- Carries an optical encoder's two boards on the back of a motor, and can be turned 4° each way to set the zero.
- Datum: the motor's rear face, z = 0; x and y from the shaft axis.
- Motor: a 26 mm bore on the axis, M3 threads at (±30, 0). A circlip 21.5 mm across its lugs turns just below the face.
- Sensor board: underside at z = 2, 15 mm wide, from y = -11 to -29, 1 mm thick. Locating holes of 1.5 mm at (±5.5, -20.3). Ten pin tails at 1.27 pitch along y = -26.5 reach down to z = 0.7.
- Main board: underside at z = 14, held by four 2.2 mm tapping screws, 6.5 long, at radius 26.8 on the diagonals.
- A dust ring, 47.6 mm outside, stands between those screws.
- About 100 °C; 60,000 a year.

The sensor must stay put under its track at 100 °C, and the part combines pegs, posts and slots. PPS with 40 % glass holds its size at that heat, and moulding forms everything in one shot, drawing along the axis.

The plate is 2 mm thick, which puts the sensor board at its height. A 25.9 mm pilot, 1.2 deep, centres it in the motor and lets it turn. Two ears carry curved slots, 3.4 mm wide, that give the M3 screws 4° each way. The 22.6 mm bore clears the circlip by 0.55 mm all round.

Two 1.45 mm pegs locate the sensor board, and a slot below it clears the pin tails. Four posts, 5.4 mm at the foot, rise to z = 14 and leave 0.3 mm beside the dust ring. Their 1.9 mm pilot holes suit the tapping screws. Pins core the posts from below as well, to avoid thick sections.

CAD program (CadQuery, mm):

```python
"""Encoder base. It centres in the motor's bore, its pegs put the detector under the track, and its slotted ears let it turn to trim the zero."""

import math
import cadquery as cq

M3_CLEAR = 3.4
WEB_BORE = 26  # the motor's bore, which takes the pilot
BASE_D, BASE_T, BASE_BORE, BASE_PILOT_H = 50, 2, 22.6, 1.2  # the bore clears the lugs of the DIN 471 circlip
BASE_SCREW_R, BASE_SWING = 30, 4  # the slots let the base turn so many degrees each way
POST_R, POST_D, POST_H = 26.8, 5.4, 14
TAP_PILOT = 1.9
DETECTOR_W = 15
DETECTOR_T = 1
DETECTOR_PEG_AT, DETECTOR_PEG_HOLE, PEG_PLAY = (5.5, -20.3), 1.5, 0.05
GLUE_GAP = 0.05
LINK_R = 26.5
LINK_PINS = 10
LINK_PITCH = 1.27


def polar(radius, degrees):
    return radius * math.cos(math.radians(degrees)), radius * math.sin(math.radians(degrees))


def turned(point, degrees):
    c, s = polar(1, degrees)
    return point[0] * c - point[1] * s, point[0] * s + point[1] * c


def pinwheel(point):
    return [turned(point, 90 * k) for k in range(4)]


POSTS = pinwheel(polar(POST_R, 45))
DETECTOR_PEGS = [(side * DETECTOR_PEG_AT[0], DETECTOR_PEG_AT[1]) for side in (1, -1)]


def peg(hole, length):
    """A moulded peg with a lead-in, for a hole in a board."""
    r = (hole - PEG_PLAY) / 2
    return (
        cq.Workplane("XZ")
        .polyline([(0, 0), (r, 0), (r, length - 0.4), (r - 0.15, length), (0, length)])
        .close()
        .revolve(360, (0, 0, 0), (0, 1, 0))
    )


def placed(shape, points, z):
    """Copies of a shape at the points, at height z."""
    return cq.Workplane("XY", origin=(0, 0, z)).pushPoints(points).eachpoint(lambda loc: shape.moved(loc), True)


def rounded(width, height, radius, y=0):
    return cq.Workplane("XY").center(0, y).rect(width, height).extrude(-BASE_T).edges("|Z").fillet(radius)


detector_peg = peg(DETECTOR_PEG_HOLE, DETECTOR_T + 0.8).val()

outline = cq.Workplane("XY").circle(BASE_D / 2).extrude(-BASE_T)
outline = outline.union(rounded(2 * BASE_SCREW_R + 8, 13, 3))
for turn in (45, 135):
    outline = outline.union(cq.Workplane("XY").slot2D(2 * POST_R + POST_D + 2, POST_D + 2, turn).extrude(-BASE_T))
outline = outline.union(rounded(DETECTOR_W + 4, 12, 2, -LINK_R + 2))

plate = outline.faces(">Z").wires().toPending().extrude(BASE_T, taper=1, combine=False)
pilot = cq.Workplane("XY").circle(WEB_BORE / 2 - GLUE_GAP).extrude(-BASE_PILOT_H).edges("<Z").chamfer(0.3)
bore = cq.Workplane("XY", origin=(0, 0, -BASE_PILOT_H - 1)).circle(BASE_BORE / 2).extrude(BASE_PILOT_H + BASE_T + 2)

post = cq.Solid.makeCone(POST_D / 2, POST_D / 2 - 0.2, POST_H - BASE_T)
base = (
    cq.Workplane(obj=plate.val())
    .union(pilot)
    .cut(bore)
    .union(placed(detector_peg, DETECTOR_PEGS, BASE_T))
    .union(placed(post, POSTS, BASE_T))
)
base = (
    base.edges("%CIRCLE")
    .filter(lambda e: abs(e.Center().z - BASE_T) < 0.01 and abs(e.radius() - POST_D / 2) < 0.01)
    .fillet(0.5)
)

tap = cq.Solid.makeCone(TAP_PILOT / 2 - 0.07, TAP_PILOT / 2, 6.5)
core = cq.Solid.makeCone(1.4, 1.25, POST_H - 8)
base = base.cut(placed(tap, POSTS, POST_H - 6.5)).cut(placed(core, POSTS, 0))

outer, inner = BASE_SCREW_R + M3_CLEAR / 2, BASE_SCREW_R - M3_CLEAR / 2
swing = (
    cq.Workplane("XY")
    .moveTo(*polar(outer, -BASE_SWING))
    .threePointArc((outer, 0), polar(outer, BASE_SWING))
    .tangentArcPoint(polar(inner, BASE_SWING), relative=False)
    .threePointArc((inner, 0), polar(inner, -BASE_SWING))
    .tangentArcPoint(polar(outer, -BASE_SWING), relative=False)
    .close()
    .extrude(BASE_T)
)
for turn in (0, 180):
    base = base.cut(swing.rotate((0, 0, 0), (0, 0, 1), turn))

# room for the tails of the link's pins
tails = cq.Workplane("XY").center(0, -LINK_R).slot2D(LINK_PINS * LINK_PITCH + 1.5, 2.5).extrude(BASE_T)
base = base.cut(tails)

result = base
```
